A servo motor's power receptacle needs a housing on top of the motor's aluminium frame, as the frame has no depth for it.
- Frame: a flat strip 58 mm wide, with a 26 mm square opening whose centre, our datum, is 26 mm from the frame's rear end. It can be tapped M3, and is bare metal under the box.
- Receptacle: flange 41.3 mm square, four M3 holes 31.75 mm square, on its own 0.8 mm gasket. Its barrel is 31 mm in diameter, and its solder cups end 14 mm below the flange.
- Three leads of 3 mm diameter rise through the opening, and a fourth starts at an earth screw beside it; all must bend to the cups. The earth screw stands 6.5 mm high, 19 mm from the datum.
- Top of the receptacle, 21 mm above its flange's underside: at most 66 mm above the frame.
- IP67, with a 1.5 mm nitrile gasket below, squeezed by a fifth. The box must be earthed.
- 4,000 a year.

The height follows from the leads. At 28.8 mm the cups end 15.6 mm above the frame, which leaves room to bend the leads over the earth screw, and the receptacle tops out at about 51 mm.

A hollow, tapering shape with inside columns suits die casting in A380. The base is 55 × 51 mm, within the flat strip and just short of the frame's end. The sides slope in to about 42 mm square under the receptacle. Walls are 3 mm and the roof 3.5 once milled, with an opening for the barrel.

Four 3.4 mm holes run the full height through cast columns, so the same long M3 screws clamp receptacle, box and both gaskets.

Underneath, a recess 1.2 mm deep takes the 1.5 mm gasket. The 1 mm lip round it lands on the frame, which stops the squeeze at a fifth. Left bare, the lip also earths the box. Both end faces are milled; the rest is painted.

The model, in FreeCAD:

```python
"""Connector box."""

import math
import FreeCAD as App
import Part
from FreeCAD import Vector

STOCK = 0.5  # on the machined faces of die castings
RIB_T = 3
BOX_BASE = (55, 51)
BOX_TOP = 42
BOX_UPRIGHT = 11.3
BOX_H = 28.8
BOX_CORNER = 3.5
BOX_WALL, BOX_ROOF, BOX_COLUMN = 3, 4, 7.5
BOX_LIP = 1
BOX_RECESS = 1.2
POWER_SHELL = (34.9, 41.3, 31.75, 21, 31)  # size 22-22P, 1 3/8-18 UNEF
CLEARANCE = {3: 3.4, 4: 4.5, 5: 5.5, 6: 6.6}


def square_of(pitch):
    return [(sx * pitch / 2, sy * pitch / 2) for sx, sy in ((1, 1), (-1, 1), (-1, -1), (1, -1))]


def rounded_rectangle(x, y, radius, z=0):
    """A closed wire at height z, centred on the z axis."""
    arcs = []
    for k, (sx, sy) in enumerate(((1, 1), (-1, 1), (-1, -1), (1, -1))):
        centre = Vector(sx * (x / 2 - radius), sy * (y / 2 - radius), z)
        angles = [math.radians(90 * k + turn) for turn in (0, 45, 90)]
        arcs.append([centre + Vector(radius * math.cos(a), radius * math.sin(a), 0) for a in angles])
    edges = []
    for k, arc in enumerate(arcs):
        edges.append(Part.Arc(*arc).toShape())
        edges.append(Part.LineSegment(arc[-1], arcs[(k + 1) % 4][0]).toShape())
    return Part.Wire(edges)


def boss(d, height, draft=2):
    """A cast boss that stands on z = 0; d is at its tip."""
    return Part.makeCone(d / 2 + height * math.tan(math.radians(draft)), d / 2, height)


def rib(start, end, height):
    """A cast rib along x that stands on z = 0."""
    foot = RIB_T / 2 + height * math.tan(math.radians(2))
    corners = [(-foot, 0), (foot, 0), (RIB_T / 2, height), (-RIB_T / 2, height), (-foot, 0)]
    profile = Part.makePolygon([Vector(start, y, z) for y, z in corners])
    return Part.Face(profile).extrude(Vector(end - start, 0, 0))


def box_body(wall, roof):
    """The connector box, or with a wall the room in it."""
    across, along = BOX_BASE
    lean = 2 * BOX_UPRIGHT * math.tan(math.radians(3 if wall else 1.5))
    levels = [
        (-STOCK, across, along),
        (BOX_UPRIGHT, across - lean, along - lean),
        (BOX_H + STOCK - roof, BOX_TOP + roof / 2, BOX_TOP + roof / 2),
    ]
    sections = [rounded_rectangle(x - 2 * wall, y - 2 * wall, BOX_CORNER - wall / 2, z) for z, x, y in levels]
    return Part.makeLoft(sections, True, True)


def box_casting():
    pitch, barrel = POWER_SHELL[2], POWER_SHELL[4] / 2 + 0.75
    reach = pitch / math.sqrt(2)

    # columns and ribs hang from the roof, towards the corners
    column = boss(BOX_COLUMN, BOX_H + STOCK, 1.5).translated(Vector(reach, 0, 0))
    web = rib(reach, BOX_TOP, BOX_H + STOCK)
    supports = []
    for angle in (45, 135, 225, 315):
        turn = App.Rotation(Vector(0, 0, 1), angle) * App.Rotation(Vector(1, 0, 0), 180)
        place = App.Placement(Vector(0, 0, BOX_H), turn).toMatrix()
        supports += [column.transformed(place), web.transformed(place)]
    room = box_body(BOX_WALL, BOX_ROOF).cut(supports)

    opening = boss(2 * barrel, BOX_ROOF + STOCK, 4.5).translated(Vector(0, 0, BOX_H - BOX_ROOF))
    return box_body(0, 0).cut(room).cut(opening)


def box_recess():
    across, along = (size - 2 * BOX_LIP for size in BOX_BASE)
    return Part.Face(rounded_rectangle(across, along, BOX_CORNER - BOX_LIP))


# machine both ends of the casting
across, along = BOX_BASE
machined = Part.makeBox(across + 10, along + 10, BOX_H, Vector(-across / 2 - 5, -along / 2 - 5, 0))
box = box_casting().common(machined)
box = box.cut(box_recess().extrude(Vector(0, 0, BOX_RECESS)))
holes = [
    Part.makeCylinder(CLEARANCE[3] / 2, BOX_H + 2, Vector(x, y, -1))
    for x, y in square_of(POWER_SHELL[2])
]
box = box.cut(holes)

result = box
Part.show(result)
```
